Two amber LEDs must make a robot toy's eyes glow. Design the translucent eyes.

From the head's centre line (x), backward (y) and up from the floor (z): the face has one screw boss at x 0, z 301, ending at y −20.4. The two mirrored eye openings, cut in the face up to about z 305.2 and in the helmet above that, follow the corners (x 6.3, z 304.4), (9.1, 302.6), (14.9, 303.3), (16.5, 305.4), (14.3, 307.5) and (8.6, 307.2), with 0.3 mm more all round. Beside them, ribs inside the face reach in to about x ±17.5. The eyes should follow the head's curve, from about y −32 near the nose to −28 at the temple.

Behind sits the LED board, 33 × 11 mm, with its front face at y −17.4 and LEDs at x ±11.5. The same 2.6 mm screw must hold it. Fingers will poke the eyes, and they must not come out forward. 60,000 sets a year.

Both eyes sit on one bridge, so one screw and one moulding replace two small lenses that could come loose. Polycarbonate passes the light and takes a poke without splintering. It is coloured amber in the material.

The bridge is a 1.4 mm plate at y −20.4. It spans x ±17.2 behind the openings, so the eyes can't be pulled out forward. Each eye fills its opening with about 0.3 mm of play.

The eyes are hollow from behind, with walls of roughly 1.2 to 1.4 mm. Solid ones would sink as they cool, and the cavities give the LEDs room to spread their light.

A 5.6 mm post round the screw hole reaches back to y −17.4 and sets the board's distance. Two small pads at x ±15.9 keep the board from rocking on that post.

The model, in CadQuery:

```python
"""Eye lens. Two hollow eyes on one bridge."""

import cadquery as cq

DRAFT = 1.2
PIN_DRAFT = 0.8
CLEAR_D = 2.9
BOSS_D = 5.6
EYE = [(6.3, 304.4), (9.1, 302.6), (14.9, 303.3), (16.5, 305.4), (14.3, 307.5), (8.6, 307.2)]
EYE_PLAN = [(0, -33), (9, -31.5), (19, -26.5), (19, 0), (-19, 0), (-19, -26.5), (-9, -31.5)]
LENS_Y, LENS_SCREW_Z, LENS_SPACER = -20.4, 301, 3

back = LENS_Y + 1.4
spacer = LENS_SPACER - 1.4

# The bridge, with its rounded corners
plate = cq.Sketch().rect(10.2, 34.4).vertices().fillet(2)
lens = (
    cq.Workplane("ZX", origin=(0, LENS_Y, 303.1))
    .placeSketch(plate)
    .extrude(back - LENS_Y, taper=DRAFT)
)

# The eyes: a drafted outline from the front, cut to the plan
plan = cq.Workplane("XY", origin=(0, 0, 290)).polyline(EYE_PLAN).close().extrude(30)
eye = (
    cq.Workplane("XZ", origin=(0, LENS_Y, 0))
    .polyline(EYE)
    .close()
    .extrude(LENS_Y + 36, taper=DRAFT)
    .intersect(plan)
)
lens = lens.union(eye).union(eye.mirror("YZ"))

# Screw boss and end spacers on the back
boss = (
    cq.Workplane("ZX", origin=(0, back, LENS_SCREW_Z))
    .circle(BOSS_D / 2)
    .extrude(spacer, taper=PIN_DRAFT)
)
ribs = (
    cq.Workplane("ZX", origin=(0, back, 300))
    .pushPoints([(0, 15.9), (0, -15.9)])
    .rect(3, 1.2)
    .extrude(spacer, taper=DRAFT)
)
lens = lens.union(boss).union(ribs)

# The hollows, open at the back
room = (
    cq.Workplane("XY", origin=(0, 0, 290))
    .polyline(EYE_PLAN)
    .close()
    .offset2D(-1.4, "intersection")
    .extrude(30)
)
hollow = (
    cq.Workplane("XZ", origin=(0, back + 1, 0))
    .polyline(EYE)
    .close()
    .offset2D(-1.15, "intersection")
    .extrude(back + 1 + 36, taper=DRAFT)
    .intersect(room)
)
lens = lens.cut(hollow).cut(hollow.mirror("YZ"))

# Screw hole
screw = (
    cq.Workplane("ZX", origin=(0, LENS_Y - 1, LENS_SCREW_Z))
    .circle(CLEAR_D / 2)
    .extrude(5)
)
result = lens.cut(screw)
```
